When a toy robot's base is raised into its body, the drive has to connect unseen. Design the lower half of that coupling. Heights are from the top face of the base's bearing boss, in mm.

A 2 mm knurled steel spindle comes up the boss's middle and ends at 0.4. The boss's hole is 5.45 across at the top; a separate swivelling neck fills it up to -5 and must not be touched. From above comes a dog, 6.6 across, with two opposite wings, 2.2 thick and 10.6 over their tips. Wings and body start at 2.8, and the wings end at 6.4. The dog hangs on a long shaft and may arrive 0.4 off centre at any angle. The shaft runs at 360 rpm; in a jam its torque reaches 63 mN m. When the robot is lifted, your piece also keeps the spindle from dropping out, and with it the wheel cage that hangs on the spindle. 100,000 a year.

A cup with a slot right across it lets the dog drop in without being seen. It is moulded in acetal, which slides on the boss and lets the wings find the slot.

The cup is 11 mm across, wider than the boss's hole, so it holds the spindle and the cage up when the robot is lifted. It runs 0.2 mm above the boss. Its bore is 7.7 mm at the mouth with a 0.6 mm chamfer, which gives the dog about 0.5 mm all round. The slot is 3 mm wide for wings of 2.2 mm. They engage over 3.4 mm and end 1.2 mm above the floor, so the dog never bottoms.

Above the boss there is only 0.4 mm of spindle to grip. A neck 5.1 mm across therefore reaches down into the boss's hole and stops 1 mm above the swivelling neck. This makes the 1.98 mm bore 4.4 mm long: 63 N / (π × 2 × 4.4) = 2.3 MPa in a jam. The bore is blind, so the cup stops on the spindle's end.

The part in FreeCAD (millimetres):

```python
"""Coupling cup. It stops on the spindle's end. Z is counted from the ground; the boss's top face, the brief's zero, lies at 30.5."""

import math
import FreeCAD as App
import Part
from FreeCAD import Vector

taper = 1.0  # draft of walls
pin_taper = 0.6  # draft of ribs, bosses and bores
tight = 0.02  # interference of a moulded bore on a knurled shaft
shaft_d = 2.0
swivel_d = 5.6
swivel_top = 25.5
boss_top = 30.5
cup_foot = swivel_top + 1  # it leaves room for the gates' vestiges on neck and cup
spindle_top = boss_top + 0.4


def tan(angle):
    return math.tan(math.radians(angle))


def sketch(outline):
    """A face in the XZ plane from (x, z) points."""
    points = [Vector(x, 0, z) for x, z in outline]
    return Part.Face(Part.makePolygon(points + points[:1]))


floor = boss_top + 0.2
cup_top = floor + 6
cup_floor = floor + 1.4
depth = cup_top - cup_floor

neck_r = (swivel_d - 0.5) / 2
bore_r = (shaft_d - tight) / 2
mouth_r = 7.7 / 2

# Half section of the cup, its neck and both bores with their lead-in chamfers
profile = [
    (0, spindle_top),
    (bore_r, spindle_top),
    (bore_r, cup_foot + 0.2),
    (bore_r + 0.2, cup_foot),
    (neck_r - (floor - cup_foot) * tan(pin_taper), cup_foot),
    (neck_r, floor),
    (11 / 2, floor),
    (11 / 2 - (cup_top - floor) * tan(pin_taper), cup_top),
    (mouth_r + 0.6, cup_top),
    (mouth_r, cup_top - 0.6),
    (mouth_r - depth * tan(taper), cup_floor),
    (0, cup_floor),
]
cup = sketch(profile).revolve(Vector(0, 0, 0), Vector(0, 0, 1), 360)

# Slot across the cup, narrower toward its floor
foot = 1.5 - depth * tan(taper)
slot = sketch([(-foot, cup_floor), (foot, cup_floor), (1.5, cup_top), (-1.5, cup_top)])
slot.translate(Vector(0, -7, 0))
cup = cup.cut(slot.extrude(Vector(0, 14, 0))).removeSplitter()

result = cup
Part.show(result)
```
